Side load in a prosthetic knee, up to 250 N when the wearer turns, passes from a steel driving disc to the anodised aluminium cover of the knee's damper, and the two faces turn against each other with every step. They stand 0.78 mm apart round an 18 mm shaft, and 0.02 mm of float should remain; shims under the disc, in steps of 0.01 mm, set the gap at assembly. The piece that we need between them is put in through the knee's arm, whose toothed opening is 27.4 mm across its tips, must stay clear of spanner holes that begin 14.3 mm from the shaft's axis, and is wanted 800 times a year, for -10 to 50 °C.

A plain flat ring is enough. Acetal slides on steel and on anodised aluminium without scoring either, and is stiff enough to keep the float.

The outside is 26 mm. That passes the 27.4 mm opening with 0.7 mm a side and ends 1.3 mm short of the spanner holes, so no hole's edge can scrape it. The bore is 18.2 mm, which keeps it off the shaft. Between them lie 271 mm², so 250 N presses with only 0.9 MPa.

It is 0.76 mm thick, which leaves the 0.02 mm of float in the nominal gap. Sheet has that thickness already, but can stray from it by more than the float, so the shims are chosen with the washer in place. Only the outline is cut: the sheet is taped to the plate and bore and rim are routed. Gripping so thin a ring in a chuck would bend it.

The part in build123d (millimetres):

```python
"""Thrust washer. Takes the side load from the toothed disc. It goes in through the arm's serration."""

import math
from build123d import *

JOURNAL = 18
THRUST_D = 26
THRUST_T = 0.76


def belt(circles):
    """The face inside a belt laid anticlockwise round circles (x, y, r); r < 0 is a hollow corner, 0 a sharp one."""
    spans, circles = [], [a for a, b in zip(circles, circles[1:] + circles[:1]) if math.dist(a, b) > 1e-6]
    for (ax, ay, ar), (bx, by, br) in zip(circles, circles[1:] + circles[:1]):
        turn = math.atan2(by - ay, bx - ax) - math.acos(max(-1, min(1, (ar - br) / math.hypot(bx - ax, by - ay))))
        out = Vector(math.cos(turn), math.sin(turn))
        spans.append((Vector(ax, ay) + out * ar, Vector(bx, by) + out * br, Vector(-out.Y, out.X)))
    edges = []
    for (start, end, way), (following, _, _) in zip(spans, spans[1:] + spans[:1]):
        if (end - start).length > 1e-5:
            edges.append(Edge.make_line(start, end))
        if (following - end).length > 1e-5:
            edges.append(Edge.make_tangent_arc(end, way, following))
    return Face(Wire(edges))


def outline(corners):
    """The face inside corners (x, y) or (x, y, radius)."""
    if sum(a[0] * b[1] - b[0] * a[1] for a, b in zip(corners, corners[1:] + corners[:1])) < 0:
        corners = corners[::-1]
    circles = []
    for before, here, after in zip(corners[-1:] + corners[:-1], corners, corners[1:] + corners[:1]):
        corner, r = Vector(*here[:2]), here[2] if len(here) > 2 else 0
        a, b = (Vector(*before[:2]) - corner).normalized(), (Vector(*after[:2]) - corner).normalized()
        centre = corner + (a + b) * (r / abs(a.cross(b).Z)) if r else corner
        circles.append((centre.X, centre.Y, math.copysign(r, b.cross(a).Z)))
    return belt(circles)


def turned(profile, mode=Mode.ADD, at=Location()):
    """Revolves a half section of (diameter, z) corners about z."""
    revolve(at * Plane.XZ.location * outline([(d / 2, *rest) for d, *rest in profile]), Axis.Z.located(at), mode=mode)


bore = JOURNAL + 0.2
d = THRUST_D
length = THRUST_T

with BuildPart() as part:
    turned([(bore, 0), (d, 0), (d, length), (bore, length)])

result = part.part
```
